This carrier holds a 2.5-inch drive in a server bay and bears the plastic front. 300,000 a year.

Datum: tray middle (x, right positive), front's rear face (y, backward), underside (z). In mm:
- Bay walls at x ±36.6; next tray at z 17.
- Drive 69.85 wide, underside z 1.8, y 5.65 to 106.1. M3 side holes at y 15.5 and 92.1, z 4.8; 90° heads 1.15 high must not protrude.
- Front's 2.2 mm screws at (x -31.6, z 12.4) and (26.6, 8.4). A 0.1 foil lies between, down to z 0.05, with the same air openings, each closed all round; its fingers need z 15.7 upward free over 67 mm.
- Each side: one spring strip 4 × 0.2, root y 59.6 to 74.7, z 5.55; two 3.1 × 0.1, roots y 7 to 10.3, z 4.8 and 12. Roots flush; the 4 mm strip passes through the rail at y 57 to 60 and runs on inside it, where the drive pushes its crown out; crowns reach the walls at y 25 to 49 and 0 to 7.
- Two 0.75 fibres under the drive, x -27.45 and -25.35 as far as y 86, then sweeping 1.5 inward by y 103.3 and running to y 107.
- Pull 30 N; 450 mm² of air openings, none over 6 across; 40 g.

Between bay wall and drive there is 1.675 mm a side. With 0.3 mm of play outside and 0.175 mm inside, 1.2 mm remains for rail and screw head. Solid 1.2 mm sheet would break the 40 g limit, so I use 0.76 mm DC01 steel and raise the screw seats 0.44 mm inward, coined to 6.2 mm countersinks.

One blank from a progressive die gives the web, both rails and a ledge on each. It is zinc-plated before the springs are staked in. Their roots lie on tongues stepped 0.38 mm under the outer face, so stakes and strips stay below it.

The left ledge is 14 mm wide and runs to 107 mm to carry the fibres. The right one is 7.8 mm wide, with two rests 0.14 mm under the drive.

The web has 37 openings, 3.7 mm square at 4.5 mm pitch: about 500 mm², 4.8 mm across corners. One is open below, for the fibres, and runs into the 1.26 mm gap under the web; there the foil keeps the 6 mm limit. The web's top stops at 15.6 mm, under the foil fingers.

CAD program (CadQuery, mm):

```python
"""Frame."""

from math import radians, tan

import cadquery as cq

HALF, HEIGHT = 36.3, 16.8
MID = HEIGHT / 2
FOIL = 0.1
FINGERS = 14
FINGER_PITCH = 4.9
FINGER_ROOT = 2.8
SHIELD_W = (FINGERS - 1) * FINGER_PITCH + FINGER_ROOT
SHEET, SHEET_R = 0.76, 0.5
RAIL_END, RAIL_R, RAIL_FOOT = 104, 3, SHEET + SHEET_R
WEB_TOP = 15.6  # under the flattened fingers
DRIVE_GAP, DRIVE_PITCH, DRIVE_Z = 70.2, 76.6, 4.8  # 2.5-inch drive, SFF-8201: 69.85 wide, M3 side holes 3 above its underside
DRIVE_Y = [15.5, 15.5 + DRIVE_PITCH]
DIMPLE_H = HALF - SHEET - DRIVE_GAP / 2  # as they leave the die
DRIVE_HOLE, COUNTERSINK_D, SEAT_D, SEAT_TAPER = 3.9, 6.2, 7, 15  # as coined: an M3 tray screw with an undercut 90 degree head, 1.15 high at most, lies flush and clamps the rail
UPPER_HOLE, UPPER_Z = 2.2, 14.3
LEDGE_START, LEDGE_END, LEFT_IN = 3, 107, 22.3
RIGHT_IN, REST_X, REST_W, REST_L, REST_H = 28.5, 31.3, 1.2, 8, 0.9  # two rests on the right ledge hold the drive at its holes' height
RELIEF_L, RELIEF_X = 9, 33.9
LEAF_Z, WINDOW_H, LEAF_WINDOWS = 5.55, 4.7, [(25, 49), (56.9, 60)]
CLIP_Z, CLIP_WINDOW_H, CLIP_WINDOW_X = [MID - 3.6, MID + 3.6], 3.6, 34.5
STRAP_HOLE, STRAP_Y = 1.5, [3.7, 6.9, 10.1]
SINK, SINK_ANGLE, POCKET_PLAY = SHEET / 2, 20, 0.1  # each root and its stakes lie under the rail's outer face, on a tongue that is lanced and stepped in
LEAF_T = 0.2
LEAF_W = 4
CLIP_T = 0.1
CLIP_W = 3.1
PEG_D = 1.6
PEG_H = 0.45
HEAD_D = 2.2
LEAF_PEGS, LEAF_TONGUE = [64.7, 69.7], (LEAF_WINDOWS[1][1], 76)
CLIP_PEG, CLIP_TONGUE = 8.7, (7.3, 11.5)
STITCH_L, STITCH_W, STITCH_OFF, STITCH_H = 1.3, 0.8, 0.6, 0.2
LEAF_STITCHES, CLIP_STITCH = [61.5 + 2.5 * i for i in range(6)], 9.6
POCKETS = [(LEAF_TONGUE, LEAF_Z, LEAF_W + POCKET_PLAY, LEAF_T, LEAF_PEGS, LEAF_STITCHES),
           *[(CLIP_TONGUE, z, CLIP_W + POCKET_PLAY, CLIP_T, [CLIP_PEG], [CLIP_STITCH]) for z in CLIP_Z]]
NIBS = [(50.6 + 2.3 * i, LEAF_Z + up * (LEAF_W / 2 + STITCH_OFF)) for i in range(3) for up in (-1, 1)] + [(12.4, 11.5), (12.4, 14.5)]  # stitches pushed through
LAMP_X = [-27.45, -25.35]
LAMP_MID = sum(LAMP_X) / 2
VENT, VENT_R, VENT_PITCH = 3.7, 0.5, 4.5
SCREW_HOLE = 2.6
SCREWS = [(-31.6, 12.4), (26.6, MID)]
SOLID = [(-1, 1), (11, 0)]  # round the screws; from the right screw to its rail the web is whole
VENTS = [(LAMP_MID + i * VENT_PITCH, MID + j * VENT_PITCH) for i in range(-1, 12) for j in (-1, 0, 1) if (i, j) not in SOLID]
FIBRE_GAP = (LAMP_MID - VENT / 2, LAMP_MID + VENT / 2, 0, MID - VENT_PITCH)  # this vent of the web is open below, for the fibres
RECESS_W = SHIELD_W + 0.7


def front(y):
    """The x-z plane at y; extrusions from it run toward the front."""
    return cq.Workplane("XZ", origin=(0, y, 0))


def span(x0, x1, y0, y1):
    """The corners of a rectangle."""
    return [(x0, y0), (x1, y0), (x1, y1), (x0, y1)]


def nearest(x, y, z):
    """Selects the edge with its middle at this point."""
    return cq.selectors.NearestToPointSelector((x, y, z))


def spots(places, depth):
    """Places on the right rail, at a depth under its outer face; extrusions from them run outward."""
    return cq.Workplane("YZ", origin=(HALF - depth, 0, 0)).pushPoints(places)


def tongue(tip, root, z, width):
    """A pocket's tongue on the right rail."""
    step = SINK / tan(radians(SINK_ANGLE))
    miter = SHEET / 2 * tan(radians(SINK_ANGLE / 2))
    outer = [(HALF, root + SHEET_R), (HALF, root - miter),
             (HALF - SINK, root - step - miter), (HALF - SINK, tip)]
    inner = [(HALF - SHEET, root + SHEET_R), (HALF - SHEET, root + miter),
             (HALF - SHEET - SINK, root - step + miter), (HALF - SHEET - SINK, tip)]
    body = (
        cq.Workplane("XY", origin=(0, 0, z - width / 2))
        .polyline(outer + inner[::-1]).close()
        .extrude(width)
    )
    for (x, y), radius in ((outer[1], SHEET + SHEET_R), (inner[1], SHEET_R),
                           (outer[2], SHEET_R), (inner[2], SHEET + SHEET_R)):
        body = body.edges(nearest(x, y, z)).fillet(radius)
    return body


# the right half
frame = (
    cq.Workplane("XY", origin=(0, 0, RAIL_FOOT))
    .polyline([(0, FOIL), (HALF, FOIL), (HALF, RAIL_END), (HALF - SHEET, RAIL_END),
               (HALF - SHEET, FOIL + SHEET), (0, FOIL + SHEET)]).close()
    .extrude(HEIGHT - RAIL_FOOT)
    .edges("|Z and >X and <Y").fillet(SHEET + SHEET_R)
    .edges(nearest(HALF - SHEET, FOIL + SHEET, (RAIL_FOOT + HEIGHT) / 2)).fillet(SHEET_R)
    .edges("|X and >Y and >Z").fillet(RAIL_R)
)
ledge = (
    front(RAIL_END)
    .polyline([(RIGHT_IN, 0), (HALF, 0), (HALF, DRIVE_Z), (HALF - SHEET, DRIVE_Z),
               (HALF - SHEET, SHEET), (RIGHT_IN, SHEET)]).close()
    .extrude(RAIL_END - LEDGE_START)
    .edges("|Y and >X and <Z").fillet(SHEET + SHEET_R)
    .edges(nearest(HALF - SHEET, (LEDGE_START + RAIL_END) / 2, SHEET)).fillet(SHEET_R)
)
# reliefs in the ledge's bend
reliefs = (
    cq.Workplane("XY")
    .pushPoints([(HALF, y) for y in DRIVE_Y])
    .rect(2 * (HALF - RELIEF_X), RELIEF_L)
    .extrude(RAIL_FOOT)
)
frame = frame.union(ledge).cut(reliefs)

for y0, y1 in LEAF_WINDOWS:
    frame = frame.cut(
        spots([((y0 + y1) / 2, LEAF_Z)], 0).rect(y1 - y0, WINDOW_H)
        .extrude(CLIP_WINDOW_X - HALF).edges("|X").fillet(SHEET / 2)
    )
frame = frame.cut(
    spots([(0, z) for z in CLIP_Z], 0).rect(2 * CLIP_TONGUE[0], CLIP_WINDOW_H)
    .extrude(CLIP_WINDOW_X - HALF).edges("|X").fillet(SHEET / 2)
)
for d, ys, z in ((UPPER_HOLE, DRIVE_Y, UPPER_Z), (STRAP_HOLE, STRAP_Y, MID)):
    frame = frame.cut(spots([(y, z) for y in ys], 0).circle(d / 2).extrude(CLIP_WINDOW_X - HALF))

for (tip, root), z, width, grip, pegs, stitches in POCKETS:
    pocket = (
        cq.Workplane("YZ", origin=(HALF, 0, 0))
        .polyline(span(tip - SHEET, root + SHEET_R, z - width / 2, z + width / 2)).close()
        .extrude(CLIP_WINDOW_X - HALF)
    )
    frame = frame.cut(pocket).union(tongue(tip, root, z, width))
    pegs = [(y, z) for y in pegs]
    rim = [(y, z + up * width / 2) for y in stitches for up in (-1, 1)]
    struck = [(y, z + up * (width / 2 + STITCH_OFF)) for y in stitches for up in (-1, 1)]
    # half-sheared pegs
    frame = frame.cut(spots(pegs, SINK + SHEET).circle(PEG_D / 2).extrude(PEG_H))
    frame = frame.union(spots(pegs, SINK).circle(PEG_D / 2).extrude(grip))
    # their ends are flattened over the spring, and the stitches drive the pocket's rim over its edges
    frame = frame.union(spots(pegs, SINK - grip).circle(HEAD_D / 2).extrude((PEG_H - grip) * (PEG_D / HEAD_D) ** 2))
    frame = frame.union(spots(rim, 0).slot2D(STITCH_L, STITCH_W).extrude(grip - SINK))
    frame = frame.cut(spots(struck, 0).slot2D(STITCH_L, STITCH_W).extrude((grip - SINK) / 2))

frame = frame.union(spots(NIBS, SHEET).slot2D(STITCH_L, STITCH_W).extrude(-STITCH_H))
frame = frame.cut(spots(NIBS, 0).slot2D(STITCH_L, STITCH_W).extrude(-STITCH_H))

# the same stroke coins the dimples to countersinks
for y in DRIVE_Y:
    seat = cq.Solid.makeCone(
        SEAT_D / 2, SEAT_D / 2 - DIMPLE_H * tan(radians(SEAT_TAPER)), DIMPLE_H,
        pnt=cq.Vector(HALF - SHEET, y, DRIVE_Z), dir=cq.Vector(-1, 0, 0),
    )
    frame = frame.union(cq.Workplane(obj=seat))
frame = (
    frame.copyWorkplane(cq.Workplane("YZ", origin=(HALF, 0, 0)))
    .pushPoints([(y, DRIVE_Z) for y in DRIVE_Y])
    .cskHole(DRIVE_HOLE, COUNTERSINK_D, 90, depth=2 * SHEET)
)
frame = frame.union(frame.mirror("YZ"))

# the left ledge is wider and longer
frame = frame.union(
    cq.Workplane("XY").polyline(span(-RELIEF_X, -LEFT_IN, LEDGE_START, LEDGE_END)).close().extrude(SHEET)
)

# the drive's rests
rests = (
    cq.Workplane("XY")
    .pushPoints([(REST_X, y) for y in DRIVE_Y])
    .rect(REST_W + 2 * REST_H, REST_L + 2 * REST_H)
    .extrude(SHEET + REST_H)
    .edges("|Z").fillet(SHEET_R + REST_H)
    .faces(">Z").edges().chamfer(REST_H)
)
frame = frame.union(rests).cut(rests.translate((0, 0, -SHEET)))

recess = front(FOIL).polyline(span(-RECESS_W / 2, RECESS_W / 2, WEB_TOP, HEIGHT)).close().extrude(-SHEET)
fibre_gap = front(FOIL).polyline(span(*FIBRE_GAP)).close().extrude(-SHEET)
vents = front(FOIL).pushPoints(VENTS).rect(VENT, VENT).extrude(-SHEET).edges("|Y").fillet(VENT_R)
screws = front(FOIL).pushPoints(SCREWS).circle(SCREW_HOLE / 2).extrude(-SHEET)

result = frame.cut(recess).cut(vents).cut(fibre_gap).cut(screws)
```
